One plate position in our bead processor is heated from below by a heater that rises 22 mm. I need the carrier that lifts it.

Datum is the middle of the heater, y to the back. The lift is in front: two 10 mm guide pins at x = ±35, y = -79, which the carrier holds and which slide in fixed bushes, and a lead nut at (0, -79) with a 10 mm body and M3 holes at ±8 mm in y. If the motor stalls, 140 N acts at the heater's middle.

The heater's block can reach 115 °C, and the foil under it 145 °C. The heater rests on 4 mm insulating spacers, with M3 screws from below at (±28, ±48). A cut-out, 15 mm across, hangs 10 mm from its underside at the middle. A home flag needs an M4 thread at (17, -99), and its blade hangs at y = -112.

The carrier rises into an opening 94 mm wide from y = -117 to -52 and 78 mm wide from there to y = 57. Spilled liquid may run over it. 400 a year.

The heater hangs 79 mm behind its guides, so the carrier is a cantilever that must also hold two pins parallel. I mill it from 8 mm 6061-T6, with all the bores in one set-up.

The front is 88 mm wide, to surround the guide pins, which are pressed into 9.97 mm holes. Behind them it narrows to 68 mm. This leaves 3 mm a side in the wide part of the opening and 5 mm in the narrow part. The front edge ends 5 mm past the flag's screw, so the blade can hang free.

The cut-out reaches 6 mm below the carrier's upper face. A window of 40 x 76 mm takes it, gives its leads a way out and lets liquid fall through.

Beside the window two rails of 14 mm remain. In a stall the rear spacers bring 70 N, 86 mm from the window's front end: 70 x 86 / (28 x 8² / 6) = 20 MPa.

CAD program (OpenSCAD, mm):

```openscad
// Heater carrier. The origin is the heater's middle in plan, and the carrier's lower face in height.
// HEATER_SCREW_Y and the y of HEATER_FLAG count from the turntable's axis, which lies STATION_R in front of the origin.

$fn = 96;

STATION_R = 187;
ROD_TIGHT = 9.97;
HEATER_SCREW_Y = 108;
HEATER_PIN_X = 35;
CARRIER_T = 8;
HEATER_FLAG = [17, 88];
SPACERS = [56, 96];
CLEAR_3 = 3.4;  // clearance hole
SIDES = [1, -1];
CORNER_R = 6;

function grid(dx, dy, nx = 2, ny = 2) =
    [for (i = [0 : nx - 1], j = [0 : ny - 1]) [(i - (nx - 1) / 2) * dx, (j - (ny - 1) / 2) * dy]];

NUT_SCREWS = grid(0, 16, 1, 2);

tail = HEATER_SCREW_Y - STATION_R;
wide = HEATER_PIN_X + 9;
front = HEATER_FLAG[1] - 5 - STATION_R;

module bores(places, d) {
    for (place = places)
        translate(place) circle(d = d);
}

module outline() {
    // rounds the outer and the inner corners
    offset(r = CORNER_R) offset(delta = -CORNER_R)
        offset(r = -CORNER_R) offset(delta = CORNER_R)
            polygon([
                [-wide, front], [wide, front], [wide, tail + 13], [34, tail + 25],
                [34, 54], [-34, 54], [-34, tail + 25], [-wide, tail + 13]
            ]);
}

module window() {
    offset(r = CORNER_R)
        square([40 - 2 * CORNER_R, 76 - 2 * CORNER_R], center = true);
}

linear_extrude(height = CARRIER_T)
    difference() {
        outline();
        window();
        bores(grid(SPACERS[0], SPACERS[1]), CLEAR_3);
        bores([for (s = SIDES) [s * HEATER_PIN_X, tail]], ROD_TIGHT);
        bores([[0, tail]], 10.2);
        bores([for (p = NUT_SCREWS) [p[0], tail + p[1]]], 3);
        bores([[HEATER_FLAG[0], HEATER_FLAG[1] - STATION_R]], 4);
    }
```
